Outer half of a folding toy robot's arm; a child lifts the folded arm out of the case's wall by its tip. Datum: elbow axis (along y), arm hanging, x outward, z up, mm.
- Upper arm: a tongue 2.6 wide with a hole for a 1.4 × 5 spring pin. Its round side has radius 1.4. Its outer side ends square at z −1.6 and should stop the elbow when straight. Beside the tongue the upper arm ends at z 1.6.
- Bends inward 97°, held by friction.
- Folded, it lies in a slot 6.2 wide, floor at x −1.6, lower end at z −10.9.
- Case surface: radius 16 about x −14.2, with one groove, 0.7 wide and 0.4 deep, at z 0.3.
- Both arms use it: 200,000 a year.

The slot leaves 10.9 below the elbow. The forearm takes 9.9, so a 1 mm gap stays open under its tip for a fingernail. The last 0.9 is only a lip, 1.15 thick at the outside, and the nail gets behind it.

At the top it is a fork: a slot 2.8 wide gives the tongue 0.1 a side, between cheeks of 1.6. The slot's floor at z −1.6 is where the tongue's square end lands when the arm is straight. The knuckle is rounded to 1.4 and turns clear of the upper arm by 0.2. The 5 mm pin sits 0.5 below each face of the 6 mm wide fork.

It is die cast in zinc from a two-plate die, and only the pin's hole is drilled. A pocket 1.7 deep in the inner face brings the 3.2 section down to 1.5, so the casting cools more evenly.

The model, in FreeCAD:

```python
"""Forearm."""

import math

import FreeCAD as App
import Part
from FreeCAD import Vector

R = 16  # body, lid, visor and feet
PLAY, GAP = 0.1, 0.2  # a side in forks and channels, and where one piece swings past another
CORNER = 0.5
DRAFT = 1  # degrees: as a rule
SLOPE = math.tan(math.radians(DRAFT))
ELBOW_PIN = (1.4, 5)
BODY_H = 33
GROOVE_PITCH, GROOVE_COUNT = 2.8, 7
GROOVE_W, GROOVE_FLOOR_W, GROOVE_DEPTH = 0.7, 0.2, 0.4
GROOVES = [BODY_H - GROOVE_PITCH * (k + 1) for k in range(GROOVE_COUNT)]
SHOULDER_Z = 28.4
ELBOW_X = 14.2
ARM_W, ARM_BACK, TONGUE_W = 6, 1.4, 2.6
FORK_DEPTH = ARM_BACK + GAP
UPPER_ARM_L, FOREARM_L, NAIL_L, NAIL_X = 15.3, 9, 0.9, 0.65
POCKET_W, POCKET_L, POCKET_DEPTH = 3.6, 5.2, 1.7
FAR = 50  # past every piece


def block(xs, ys, zs):
    """A box between three pairs of planes."""
    return Part.makeBox(xs[1] - xs[0], ys[1] - ys[0], zs[1] - zs[0], Vector(xs[0], ys[0], zs[0]))


def ring_groove(z, axis_x=0):
    """A groove of the ribbed band, about the body's axis."""
    flank = (GROOVE_W - GROOVE_FLOOR_W) / 2
    x = axis_x + R
    points = [
        Vector(x - GROOVE_DEPTH, 0, z - GROOVE_FLOOR_W / 2),
        Vector(x + GROOVE_DEPTH, 0, z - GROOVE_W / 2 - flank),
        Vector(x + GROOVE_DEPTH, 0, z + GROOVE_W / 2 + flank),
        Vector(x - GROOVE_DEPTH, 0, z + GROOVE_FLOOR_W / 2),
    ]
    section = Part.Face(Part.makePolygon(points + points[:1]))
    return section.revolve(Vector(axis_x, 0, 0), Vector(0, 0, 1), 360)


def wall_bar(pivot_x, back, width):
    """A limb that lies in the wall: curved like the body, its sides drafted both ways from the pivot."""
    half, front = width / 2, R - pivot_x + 1
    points = [
        Vector(-back, -half + back * SLOPE, -FAR),
        Vector(0, -half, -FAR),
        Vector(front, -half + front * SLOPE, -FAR),
        Vector(front, half - front * SLOPE, -FAR),
        Vector(0, half, -FAR),
        Vector(-back, half - back * SLOPE, -FAR),
    ]
    bar = Part.Face(Part.makePolygon(points + points[:1])).extrude(Vector(0, 0, 2 * FAR))
    body = Part.makeCylinder(R, 2 * FAR, Vector(-pivot_x, 0, -FAR))
    # the seam goes to the far side of the body
    body.rotate(Vector(-pivot_x, 0, 0), Vector(0, 0, 1), 180)
    return bar.common(body)


def knuckle_side(length, pivot_x, back):
    """Side view of a bar that hangs from a rounded knuckle; below the knuckle its front is left to the wall."""
    front = R - pivot_x
    c = back * math.sqrt(0.5)
    y = -ARM_W
    a = Vector(-back, y, -length)
    b = Vector(-back, y, 0)
    d = Vector(0, y, back)
    e = Vector(front - back, y, back)
    f = Vector(front, y, 0)
    g = Vector(front + 1, y, 0)
    h = Vector(front + 1, y, -length)
    outline = Part.Wire([
        Part.LineSegment(a, b).toShape(),
        Part.Arc(b, Vector(-c, y, c), d).toShape(),
        Part.LineSegment(d, e).toShape(),
        Part.Arc(e, Vector(front - back + c, y, c), f).toShape(),
        Part.LineSegment(f, g).toShape(),
        Part.LineSegment(g, h).toShape(),
        Part.LineSegment(h, a).toShape(),
    ])
    return Part.Face(outline).extrude(Vector(0, 2 * ARM_W, 0))


def rounded_rectangle(centre, width, length, radius):
    """A wire square to x, width along y and length along z."""
    v, w = width / 2 - radius, length / 2 - radius
    ways = [Vector(0, 1, 0), Vector(0, 0, 1), Vector(0, -1, 0), Vector(0, 0, -1)]
    arcs = []
    for k in range(4):
        start, end = ways[k], ways[(k + 1) % 4]
        diagonal = start + end
        middle = centre + Vector(0, diagonal.y * v, diagonal.z * w)
        arcs.append((middle + start * radius,
                     middle + diagonal * (radius * math.sqrt(0.5)),
                     middle + end * radius))
    edges = []
    for k in range(4):
        edges.append(Part.Arc(*arcs[k]).toShape())
        edges.append(Part.LineSegment(arcs[k][2], arcs[(k + 1) % 4][0]).toShape())
    return Part.Wire(edges)


def make_forearm():
    """Forked at the elbow, with a lip by which a fingernail lifts the folded arm."""
    fork = TONGUE_W / 2 + PLAY
    arm = wall_bar(ELBOW_X, ARM_BACK, ARM_W)
    arm = arm.cut(block((-R, R), (-fork, fork), (-FORK_DEPTH, FAR + 1)))
    arm = arm.common(knuckle_side(FOREARM_L + NAIL_L, ELBOW_X, ARM_BACK))
    # nail lip, and the pocket in the inner face
    arm = arm.cut(block((-R, NAIL_X), (-R, R), (-R, -FOREARM_L)))
    inset = POCKET_DEPTH * math.tan(math.radians(3 * DRAFT))
    pocket_z = -(FOREARM_L + FORK_DEPTH) / 2
    mouth = rounded_rectangle(Vector(-ARM_BACK, 0, pocket_z), POCKET_W, POCKET_L, CORNER)
    floor = rounded_rectangle(Vector(-ARM_BACK + POCKET_DEPTH, 0, pocket_z),
                              POCKET_W - 2 * inset, POCKET_L - 2 * inset, CORNER - inset)
    arm = arm.cut(Part.makeLoft([mouth, floor], True, True))
    arm = arm.cut(ring_groove(GROOVES[-1] - SHOULDER_Z + UPPER_ARM_L, -ELBOW_X))
    # a drilled hole for a spring pin, right through
    arm = arm.cut(Part.makeCylinder(ELBOW_PIN[0] / 2, 2 * FAR, Vector(0, -FAR, 0), Vector(0, 1, 0)))
    return arm.removeSplitter()


result = make_forearm()
Part.show(result)
```
